On top of a survey drone's hub, a cover has to house the satellite receiver and compass, pass radio waves and keep out rain and sun. It stands on a flat seat 84 mm across, with three 2.9 mm tapping screws coming up at radius 31, at 0°, 120° and 240°, and a foam ring 3 wide and 2 high at radius 37.75.

The receiver is a 52 mm round board, held from below by three such screws at radius 22, at 60° and every 120°. From the board's top face its aerial stands 7 mm up and the compass hangs 4.6 down, and two lamps at 90° and 270° must be seen from the side. Keep the compass 85 mm from the power copper, which lies 44 mm below the seat. A stick-on key, 35 round, goes on top, its ribbon leaving at radius 14, at 330°. We need 50 a year.

Radio waves rule out metal, and sun and rain suit ASA. Fifty a year don't pay for a mould, so it is printed, standing on its flat top.

The height of 66 mm keeps the compass away from the copper. The board sits 11 below the top, which puts the compass 50 above the seat and 94 from the copper. That leaves 2.6 mm between the aerial and the ceiling.

The ceiling is 1.4 mm thick, and the wall grows from 1.4 just above the foot to 1.8 near the top. At the foot it thickens to 5.5 to hold the foam ring in a groove 1.35 deep, which squeezes the ring by a third. The thickening slopes inward, so it prints without support. Ribs run down from the ceiling to the three seat screws, and three posts hang from it for the receiver; all have 2.4 mm pilot holes. Two notches in the top edge, 12 deep and flared outward, take white PETG windows in front of the lamps. A 3 mm hole passes the key's ribbon.

The model, in build123d:

```python
"""Dome."""

import math
from build123d import *

LOW = (Align.CENTER, Align.CENTER, Align.MIN)
UP = (0, 0, 1)
DOWN = (0, 0, -1)


def polar(radius, angle):
    return radius * math.cos(math.radians(angle)), radius * math.sin(math.radians(angle))


def at_z(points, z):
    return [(x, y, z) for x, y in points]


DOME_D, DOME_TOP_D, DOME_H, DOME_WALL, DOME_FOOT, DOME_SEAM = 81, 69, 66, 1.4, 5.5, 8
DOME_SCREWS = [polar(31, 120 * k) for k in range(3)]
DOME_RIB, PILOT_D, PILOT_L = 7, 2.4, 8
SEAL_R = 37.75
SEAL_GROOVE = (3.5, 1.35)
LIGHT_W = 8
LIGHT_FLARE = 7
LIGHT_R = 22
LIGHT_H = 12
KEY_HOLE, KEY_TAIL_R, KEY_TAIL_ANGLE = 3, 14, 330
GNSS_DROP = 11
GNSS_SCREWS = [polar(22, 60 + 120 * k) for k in range(3)]


def drill(points, way, d, depth):
    """Plain holes from each point along way."""
    with Locations(*[Plane(p, z_dir=way) for p in points]):
        Cylinder(d / 2, depth, align=LOW, mode=Mode.SUBTRACT)


def spin(profile):
    """A turned body about z, from (radius, height) corners."""
    with BuildSketch(Plane.XZ) as section:
        Polygon(*profile, align=None)
    revolve(section.sketch, Axis.Z)


def band(radius, size, z=0, mode=Mode.ADD):
    """A ring about z, from its mean radius and its width and height."""
    with BuildSketch(Plane.XY.offset(z)) as ring:
        Circle(radius + size[0] / 2)
        Circle(radius - size[0] / 2, mode=Mode.SUBTRACT)
    extrude(ring.sketch, size[1], mode=mode)


def dome_radius(z):
    return (DOME_D + (DOME_TOP_D - DOME_D) * z / DOME_H) / 2


def dome_skin():
    seam, ceiling = DOME_H - DOME_SEAM, DOME_H - DOME_WALL
    spin([(DOME_D / 2 - DOME_FOOT, 0), (DOME_D / 2, 0), (dome_radius(seam), seam), (dome_radius(seam) - 0.3, seam + 0.3),
          (dome_radius(DOME_H - 1) - 0.3, DOME_H - 1), (DOME_TOP_D / 2 - 1.1, DOME_H), (0, DOME_H), (0, ceiling),
          (dome_radius(ceiling) - DOME_WALL - 0.5, ceiling), (dome_radius(7) - DOME_WALL, 7), (DOME_D / 2 - DOME_FOOT, 2.5)])


def light_wedge(play):
    """A window's outline on the x axis, that much inside its notch."""
    inner, outer = LIGHT_W / 2 - play, LIGHT_W / 2 - play + DOME_D / 2 * math.tan(math.radians(LIGHT_FLARE))
    Polygon((LIGHT_R + play, inner), (LIGHT_R + play, -inner), (LIGHT_R + DOME_D / 2, -outer), (LIGHT_R + DOME_D / 2, outer), align=None)


mid_wall = DOME_H - DOME_WALL / 2
with BuildPart() as ribs:
    for boss in map(Vector, DOME_SCREWS):
        for z, width in ((0, DOME_RIB), (mid_wall, DOME_RIB / 2)):
            with BuildSketch(Plane.XY.offset(z)):
                SlotCenterPoint(boss * 1.5, boss, width)
        loft()
    Cone(DOME_D / 2 - DOME_WALL / 2, dome_radius(mid_wall) - DOME_WALL, mid_wall, align=LOW, mode=Mode.INTERSECT)
with BuildPart() as dome:
    dome_skin()
    add(ribs.part)
    with Locations(*at_z(GNSS_SCREWS, DOME_H - GNSS_DROP)):
        Cylinder(DOME_RIB / 2, GNSS_DROP - DOME_WALL / 2, align=LOW)
    drill(at_z(DOME_SCREWS, 0) + at_z(GNSS_SCREWS, DOME_H - GNSS_DROP), UP, PILOT_D, PILOT_L + 1)
    band(SEAL_R, SEAL_GROOVE, mode=Mode.SUBTRACT)
    with BuildSketch(Plane.XY.offset(DOME_H - LIGHT_H)):
        with PolarLocations(0, 2, 90):
            light_wedge(0)
    extrude(amount=LIGHT_H, mode=Mode.SUBTRACT)
    drill([(*polar(KEY_TAIL_R, KEY_TAIL_ANGLE), DOME_H)], DOWN, KEY_HOLE, DOME_WALL)

result = dome.part
```
